At each outer top corner of a pair of sunglasses, the temple's hinge must be tied to a thin wire rim. This part makes that link and gives the plastic brow its outer fixing.

Datum: 0.2 mm above the centre of the hinge's footprint; sizes are seen from the front.

- Hinge: its base, 3 mm wide, stands behind the part and reaches 1.8 mm above and 2.2 mm below the datum.
- Rim: the part lies on the back of its corner, an arc of 5.6 mm inside and 6.5 mm outside radius, centred 7.2 mm inward and 6.4 mm below. Nothing may show inside the arc.
- Rim lock: a block from 0.8 mm inward to 1.2 mm outward, 5.5 to 7.7 mm below. The part should also hold its back.
- Brow: lies in front; a 1.2 mm screw enters it from behind, 3.7 mm inward and 1.3 mm above.
- Load: 286 N mm from the temple, about a vertical axis.
- 60,000 a year, half for each side.

The hinge sits outside the rim's corner, so something has to bridge from one to the other. A flat gusset does it: 8.5 mm wide, up to 10 mm high, with its inner lower corner cut to a 5.6 mm radius. That edge is flush with the inside of the wire and hidden from the front.

Along the arc the plate laps the full 0.9 mm of the wire, about 8 mm² of braze. One leg runs down far enough to lap the back of the lock block as well, and the other runs inward to carry a 1.5 mm clearance hole for the brow screw.

It is blanked from 1.21 mm nickel silver, which brazes to both steel and nickel silver. The metal between hole and edge is 0.97 mm wide, 0.8 of the thickness, which the punch needs. Corners are rounded to 0.6 mm.

Being flat, the same blank turned over fits the other side, so one die makes all 60,000.

The model, in CadQuery:

```python
"""End piece."""

from math import asin, cos, degrees
import cadquery as cq

BASE_R = 262
CENTRE = cq.Vector(-BASE_R, 12, 5.5)
LENS_W = 56
LENS_GAP = 17
LENS_CORNERS = [(-29.1, 21), (27.8, 19), (23.6, -16.1), (-20.3, -20.8)]  # outline from the front
LENS_CORNER_R, LENS_SIDE_R = [13, 6, 11, 13], [220, 100, 80, 120]
RIM_W, RIM_H = 2, 0.9
RIM_OUT = 0.5
BRAZE = 0.08  # between the rim and the flat faces that lie on it
BROW_SCREW_CLEAR = 1.5
END_AT, END_T, END_SCREW = (65.1, 20.2), 1.21, (-3.7, 1.3)
END_OUTLINE = [(-7, -6.5), (1.5, -6.5), (1.5, 2.3), (-7, 3.5)]


def on_sphere(y, z, depth=0):
    """A place on the lens's sphere, or a depth in front of it, with x along the normal."""
    r = BASE_R + depth
    pitch = asin((z - CENTRE.z) / r)
    yaw = asin((y - CENTRE.y) / r / cos(pitch))
    return (
        cq.Location(CENTRE)
        * cq.Location((0, 0, 0), (0, 0, 1), degrees(yaw))
        * cq.Location((0, 0, 0), (0, 1, 0), -degrees(pitch))
        * cq.Location((r, 0, 0))
    )


LENS, LENS_CENTRE = on_sphere((LENS_GAP + LENS_W) / 2, 0), cq.Vector(-BASE_R, 0, 0)
END = on_sphere(*END_AT, -RIM_W / 2 - BRAZE)


def lens_corner():
    """The outline's upper outer corner, flat, as an arc."""
    outline = cq.Workplane("YZ").moveTo(*LENS_CORNERS[0])
    for corner, r in zip(LENS_CORNERS[1:] + LENS_CORNERS[:1], LENS_SIDE_R):
        outline = outline.radiusArc(corner, r)
    outline = outline.close()
    rounded = outline.val().fillet2D(LENS_CORNER_R[1], outline.vertices(">Y").vals())
    return min(rounded.Edges(), key=lambda e: e.radius())


def lens_arc(arc):
    """An arc laid on the sphere from its far pole, which keeps it round."""
    pole = LENS_CENTRE * 2
    rays = [arc.positionAt(t) - pole for t in (0, 0.5, 1)]
    return cq.Edge.makeThreePointArc(*(pole + ray * (pole.Length / ray.Length) ** 2 for ray in rays))


def plate_blank(points, place, corner, thickness):
    """A plate behind the rim, cut back to the inside of one of its corners."""
    _, y, z = (place.inverse * LENS * cq.Location(corner.arcCenter())).toTuple()[0]
    rim = (
        cq.Workplane(cq.Plane(origin=(0, y, z), xDir=(0, -1, 0), normal=(1, 0, 0)))
        .circle(corner.radius() + RIM_OUT - RIM_H)
        .extrude(thickness, both=True)
    )
    return (
        cq.Workplane("YZ")
        .polyline(points)
        .close()
        .extrude(thickness / 2, both=True)
        .cut(rim)
        .edges("|X")
        .fillet(thickness / 2)
    )


screw_hole = (
    cq.Workplane("YZ")
    .moveTo(*END_SCREW)
    .circle(BROW_SCREW_CLEAR / 2)
    .extrude(END_T, both=True)
)
plate = plate_blank(END_OUTLINE, END, lens_arc(lens_corner()), END_T).cut(screw_hole)

result = plate
```
